This plate holds two round contact blocks in the aluminium housing of a robot-side coupling. Datum: front face z = 0, plate centre.

- Housing recess 150.2 × 55.3, corners R5.15, seat at z = -14: a land under the outer 0.9 mm of the plate. Inside it a 1.5 mm sponge gasket, squeezed to 1 mm against the plate's back, keeps coolant out.
- Dowels 4 mm at (±70, 0), (70, 13). Position is held from x = -70, from -25 to 60 °C.
- Screw sleeves 6 mm, at (±70, ±22.5), (23.3, -22.5), (-23.3, 22.5). Their 7.6 mm collars have undersides at z = -5.9; 7 mm screw heads stand on them.
- Blocks at x = ±41.5: shaft 24.88. A retaining ring bears at z = -1.2, its lugs reaching 16.8 from the axis. The rear flange, 31 across with flats at y = -14.4 and 15.1, has its face at z = -12.15.
- O-ring 24.5 × 1.5 on each shaft, installed from behind.
- Each block pushes back with up to 29 N.
- Electrically insulating; coolant splash. 200 needed yearly.

An insulator with low load and many pockets suits acetal milled from sheet; a mould would not pay at 200 a year.

Acetal outgrows aluminium by about 140 × 86e-6 × 45 = 0.54 mm between the end dowels. Holes at x = -70 are therefore round. The one at x = -23.3 moves 0.18 mm; round, it would have 0.15 mm of play and bind at -25 °C, 0.03 mm short, so it is a 7.2 × 6.2 slot, long in x. At the +x end the sleeve holes too become 7.2 × 6.2 slots and the dowel holes 5.2 × 4.1, giving 0.6 mm each way.

The plate is 149 × 55 × 14. Notches 6 mm deep sink the screw heads and leave 0.1 mm under the sleeve collars, so the plate can slide. They open to the edges, where the cutter runs out.

Each block gets a 25 mm bore. In front is a 35 mm well, 1.2 deep, with one R5 corner that gives the ring's lugs room when it is spread. Behind is a 2 mm seat set 0.35 mm off centre, so the unequal flats fit one way only. The 27.3 mm gland squeezes the O-ring 0.29 mm, and its 28.1 mm cone leads the ring in.

CAD program (FreeCAD, mm):

```python
"""Master plate."""

import FreeCAD as App
import Part
from FreeCAD import Vector


def corners(length, width):
    return [(i * length / 2, j * width / 2) for i, j in ((1, 1), (-1, 1), (-1, -1), (1, -1))]


HAND = -1
WELL_DEPTH = 1.2
POWER_END, SIGNAL_END = -1, 1
PLATE_LENGTH = 149
PLATE_WIDTH = 55
PLATE_CORNER = 5
EDGE = 0.5
PLATE_GROWTH = 0.6
PLATE_THICK = 14
SCREW_X, SCREW_Y, MID_SCREW_X, NOTCH, NOTCH_DEPTH = 70, 22.5, 23.3, 9, 6
SLEEVE = 6
SLEEVE_HOLE = 6.2
PLATE_DOWELS = [(-SCREW_X, 0), (SCREW_X, 0), (SCREW_X, 13)]
PLATE_DOWEL = 4
DOWEL_SLIP = 4.1
WELL, WELL_CORNER, BLOCK_X = 35, 5, 41.5
BLOCK = 25
BLOCK_PLAY = 0.12
BLOCK_FLATS = 29.5
KEY_OFFSET = 0.35
SEAT_DEPTH = 12
SEAT_LENGTH = 32
SEAT_WIDTH = BLOCK_FLATS + BLOCK_PLAY
SEAT_CORNER = 7
GLAND = 27.3
GLAND_DEPTH = 2.5
GLAND_MOUTH = 28.1
GLAND_LEAD = 0.7

PLATE_SCREWS = corners(2 * SCREW_X, 2 * SCREW_Y) + [
    (end * HAND * MID_SCREW_X, end * SCREW_Y) for end in (POWER_END, SIGNAL_END)]


def notch(x, y, corner=True, width=NOTCH):
    """Room round a screw, open to the long edge, and at a corner to the end too."""
    reach_x, reach_y = width * corner * x / abs(x), width * y / abs(y)
    return x + reach_x / 2, y + reach_y / 2, width + abs(reach_x), 2 * width, width / 2 - EDGE


PLATE_NOTCHES = [notch(x, y, abs(x) == SCREW_X) for x, y in PLATE_SCREWS]

# all but the -x end slides on its sleeves and dowels
PLATE_SLOTS = [(x, y, d + 2 * PLATE_GROWTH, width, d / 2)
               for places, d, width in ((PLATE_SCREWS, SLEEVE, SLEEVE_HOLE), (PLATE_DOWELS, PLATE_DOWEL, DOWEL_SLIP))
               for x, y in places if x * HAND < SCREW_X]

BLOCK_PLACES = [(-BLOCK_X, 0), (BLOCK_X, 0)]
SEATS = [(x, y + KEY_OFFSET, SEAT_LENGTH, SEAT_WIDTH, SEAT_CORNER) for x, y in BLOCK_PLACES]
UP = Vector(0, 0, 1)


def rounded_block(x, y, length, width, radius, depth, top=0):
    """Block with rounded upright edges, hanging from the level top."""
    arcs = [Part.makeCircle(radius, Vector(x + i, y + j, top), UP, 90 * n, 90 * n + 90)
            for n, (i, j) in enumerate(corners(length - 2 * radius, width - 2 * radius))]
    edges = []
    for arc, following in zip(arcs, arcs[1:] + arcs[:1]):
        edges += [arc, Part.makeLine(arc.Vertexes[-1].Point, following.Vertexes[0].Point)]
    return Part.Face(Part.Wire(edges)).extrude(Vector(0, 0, -depth))


def drills(places, d, depth):
    return [Part.makeCylinder(d / 2, depth, Vector(x, y, -depth)) for x, y in places]


def well_outline():
    """Round, with one corner for the lugs of the retaining ring."""
    r = WELL / 2
    inner = r - WELL_CORNER
    return Part.Face(Part.Wire([
        Part.makeCircle(r, Vector(0, 0, 0), UP, -90, 180),
        Part.makeLine(Vector(-r, 0, 0), Vector(-r, -inner, 0)),
        Part.makeCircle(WELL_CORNER, Vector(-inner, -inner, 0), UP, 180, 270),
        Part.makeLine(Vector(-inner, -r, 0), Vector(0, -r, 0)),
    ]))


well = well_outline().extrude(Vector(0, 0, -WELL_DEPTH))
plate = rounded_block(0, 0, PLATE_LENGTH, PLATE_WIDTH, PLATE_CORNER, PLATE_THICK)
for x, y in BLOCK_PLACES:
    plate = plate.cut(well.translated(Vector(x, y, 0)))
top_edges = [e for e in plate.Edges if abs(e.CenterOfMass.z) < 1e-6]
plate = plate.makeChamfer(EDGE, top_edges)

for pocket in PLATE_NOTCHES:
    plate = plate.cut(rounded_block(*pocket, NOTCH_DEPTH))
for seat in SEATS:
    plate = plate.cut(rounded_block(*seat, PLATE_THICK - SEAT_DEPTH, -SEAT_DEPTH))

for x, y in BLOCK_PLACES:
    floor = Vector(x, y, -SEAT_DEPTH)
    plate = plate.cut(Part.makeCylinder(BLOCK / 2, SEAT_DEPTH, floor))
    plate = plate.cut(Part.makeCylinder(GLAND / 2, GLAND_DEPTH, floor))
    plate = plate.cut(Part.makeCone(GLAND_MOUTH / 2, GLAND / 2, GLAND_LEAD, floor))

fixed_screws = [(x, y) for x, y in PLATE_SCREWS if x * HAND == SCREW_X]
fixed_dowels = [(x, y) for x, y in PLATE_DOWELS if x * HAND > 0]
for hole in drills(fixed_screws, SLEEVE_HOLE, PLATE_THICK) + drills(fixed_dowels, DOWEL_SLIP, PLATE_THICK):
    plate = plate.cut(hole)
for slot in PLATE_SLOTS:
    plate = plate.cut(rounded_block(*slot, PLATE_THICK))

result = plate.removeSplitter()
Part.show(result)
```
